Design the joint between a mast's lifting tube and the instrument head on top of it.

From the tube's top end as datum: the tube is 40 mm outside with a 36 mm bore, left raw, in aluminium. When the mast is down, a lead screw inside it reaches to 46 mm below the datum, and a fixed collar 76 mm across ends 1 mm below. A neighbouring guide begins 50 mm from the axis. The head's floor is a flat plate 10 mm thick with four 5.5 mm holes on a 56 mm circle, screwed from above with M5 × 20.

The head weighs about 8 kg with its payload. A push of 250 N can act on it 115 mm above the datum. The joint is never undone in service, though the head is. It stands in rain and soot. Number a year: 60.

The head must come off and the tube joint need not, so this is a plug glued into the tube with a threaded disc on top. Aluminium 6061 matches the tube, and the whole part is turned from one bar.

The push gives 250 × 0.115 = 29 N m at the tube's end. The plug is 30 mm long and takes it as a couple of about 1.4 kN over 20 mm, roughly 3 MPa on the bore. It ends 16 mm above the lead screw. A raw bore can be a few tenths under 36 mm, and a plug of 35.9 mm wouldn't enter one of 35.7 mm. So the plug is 35.6 mm, which still has 0.1 mm of play there. In a bore that is true to size it leaves 0.2 mm all round, so the adhesive is a gap-filling epoxy paste, not a thin retaining compound. Measure the tubes first all the same: a bore under 35.7 mm needs its plug turned 0.1 mm under it.

The disc is 76 mm across, as wide as the collar below, and stays 12 mm clear of the guide. It is 10 mm thick, so the M5 screws get 10 mm of thread. Its shoulder rests on the tube's end and carries the weight, not the glue.

The model, in CadQuery:

```python
"""Ram flange. Z is the height above the ground; the lifting tube's top end, the datum, lies at 1131."""

import cadquery as cq

RAM_BORE = 36
PLUG_D = RAM_BORE - 0.4  # enters a raw bore that is up to 0.3 under size; epoxy paste fills the gap
COLLAR_D = 76
RAM_ENDS = (536, 1131)
HEAD_Z = 1141
HEAD_PCD = 56

plug = (
    cq.Workplane("XY", origin=(0, 0, RAM_ENDS[1] - 30))
    .circle(PLUG_D / 2)
    .extrude(30)
    .faces("<Z")
    .edges()
    .chamfer(1)
)

collar = (
    cq.Workplane("XY", origin=(0, 0, RAM_ENDS[1]))
    .circle(COLLAR_D / 2)
    .extrude(HEAD_Z - RAM_ENDS[1])
    .faces("<Z or >Z")
    .edges()
    .chamfer(1)
)

flange = (
    collar.union(plug)
    .faces(">Z")
    .workplane(origin=(0, 0, HEAD_Z))
    .polarArray(HEAD_PCD / 2, 45, 360, 4)
    .hole(5)
)

result = flange
```
